- Lets a sun sensor be screwed to a thin front sheet of a satellite's solar array box.
- The sheet is 1.5 mm aluminium. The piece goes behind it, in a space 60 mm deep.
- Sensor foot: 6 mm thick, with two M6 screws 80 mm apart. The screws are 16 mm long.
- Midway between them a 4 mm lead passes through, in a plastic bush that needs a 16 mm hole.
- The sensor weighs 0.3 kg; launch gives 4.5 g.
- The sensor goes on once the box is closed. Its back can then be reached only by hand, through a 200 mm square window on either side, whose edge lies 140 mm from the nearer screw.
- One a year.

A 1.5 mm sheet holds only one and a half turns of an M6 thread, so the thread has to come from behind. Loose nuts would have to be held blind through the windows when the sensor arrives, so the piece is bonded to the sheet beforehand and is tapped itself.

After foot and sheet, 8.5 mm of each screw is left. A 10 mm plate takes all of it without the tip coming through. The load is trivial, about 13 N, so thread length alone sets the thickness.

The outline follows the holes: 16 mm round each screw gives a bar of 112 x 32 mm. That spreads the sensor's weight over the sheet and leaves 8 mm beside the 16 mm hole for the lead. It is laser-cut from 6061 plate, then drilled and tapped.

CAD program (build123d, mm):

```python
"""Sensor pad."""

import math
from build123d import *

SMALL_FOOT = (100, 60)
SMALL_SCREWS, SENSOR_PAD_T = [(s * (SMALL_FOOT[0] / 2 - 10), 0) for s in (-1, 1)], 10
SHEET_HOLE = 16


def belt(circles):
    """The face inside a belt drawn anticlockwise round circles (x, y, r); r < 0 is a hollow, r = 0 a sharp corner."""
    spans = []
    for (x0, y0, r0), (x1, y1, r1) in zip(circles, [*circles[1:], circles[0]]):
        a = math.atan2(y1 - y0, x1 - x0) - math.acos((r0 - r1) / math.hypot(x1 - x0, y1 - y0))
        spans.append([Vector(x + r * math.cos(a), y + r * math.sin(a)) for x, y, r in ((x0, y0, r0), (x1, y1, r1))])
    edges = []
    for (a, b), (c, _) in zip(spans, [*spans[1:], spans[0]]):
        edges.append(Edge.make_line(a, b))
        if (c - b).length > 1e-6:
            edges.append(Edge.make_tangent_arc(b, b - a, c))
    return Face(Wire(edges))


outline = belt([(x, y, 16) for x, y in SMALL_SCREWS])
thickness = SENSOR_PAD_T
holes = [(0, 0, SHEET_HOLE), *[(x, y, 6) for x, y in SMALL_SCREWS]]
centred = False

with BuildPart() as part:
    with BuildSketch(Plane.XY.offset(-thickness / 2 * centred)):
        add(outline)
        for x, y, d in holes:
            with Locations((x, y)):
                Circle(d / 2, mode=Mode.SUBTRACT)
    extrude(amount=thickness)

result = part.part
```
